A screw jack's drive sleeve has two places for a gear, one on each side of a collar, and only one is used. This part fills the empty place and passes axial load from the collar to a bearing.
- Sleeve: 30.01 mm across, with an unused 8 mm keyway under the part.
- Datum is the collar's face, which is 36 mm across with a 0.3 mm chamfer.
- The bearing's inner ring begins 17 mm from that face. It is 43 mm across there, and nothing but this ring may be touched.
- Load: up to 25 kN along the axis, if the jack's nut jams against its stop. In normal holding it is at most 10 kN.
- It turns with the sleeve at 600 rpm and transmits no torque.
- It runs in lithium grease in a closed housing.
- Make 600 a year.

The task is to carry thrust over a fixed 17 mm, and a plain ring does that. It is turned from C45 bar, with both ends square to the bore so that the bearing's ring is loaded evenly.

The 30.2 mm bore slides over the sleeve's seat with about 0.2 mm of play. The ring carries no torque, so it has no keyway and can go on at any angle.

At 38 mm outside, it reaches past the edge of the 36 mm collar and stays 2.5 mm inside the edge of the bearing's inner ring, clear of cage and rollers.

The highest pressure is at the collar, where the chamfers leave about 239 mm² in contact. A jam gives 25,000 / 239 = 105 MPa, and normal holding 42 MPa. C45 takes both without hardening. Chamfers of 0.3 mm keep burrs off the faces.

CAD program (build123d, mm):

```python
"""Gear spacer, along Z: the collar's face is at z = 13 and the bearing's inner ring at z = 30; z = 0 is the middle of the collar."""

from build123d import *

SLEEVE_D, TAPER_OD, TAPER_T, TAPER_CUP, TAPER_SHOULDER = TAPER = (30, 55, 17, 13, 48)  # 32006: bore, outside, width, the cup's width and its shoulder
SPAN = 30
COLLAR_HALF = 13
COLLAR_D = 36


def chamfered(section):
    """A half section of (diameter, z) corners; a third figure is the chamfer at that corner."""
    points = []
    for before, (d, z, *size), after in zip(section[-1:] + section, section, section[1:] + section):
        for other in (before, after) if size else ():
            way = Vector((other[0] - d) / 2, other[1] - z).normalized() * size[0]
            points.append((d + 2 * way.X, z + way.Y))
        points += [] if size else [(d, z)]
    return points


def tube(bore, outside, start, end, edge=0.3):
    return [(bore, start, edge), (outside, start, edge), (outside, end, edge), (bore, end, edge)]


GEAR_SPACER = tube(SLEEVE_D + 0.2, COLLAR_D + 2, COLLAR_HALF, SPAN)
section = GEAR_SPACER

with BuildPart() as body:
    with BuildSketch(Plane.XZ):
        Polygon(*[(d / 2, z) for d, z in chamfered(section)], align=None)
    revolve(axis=Axis.Z)

result = body.part
```
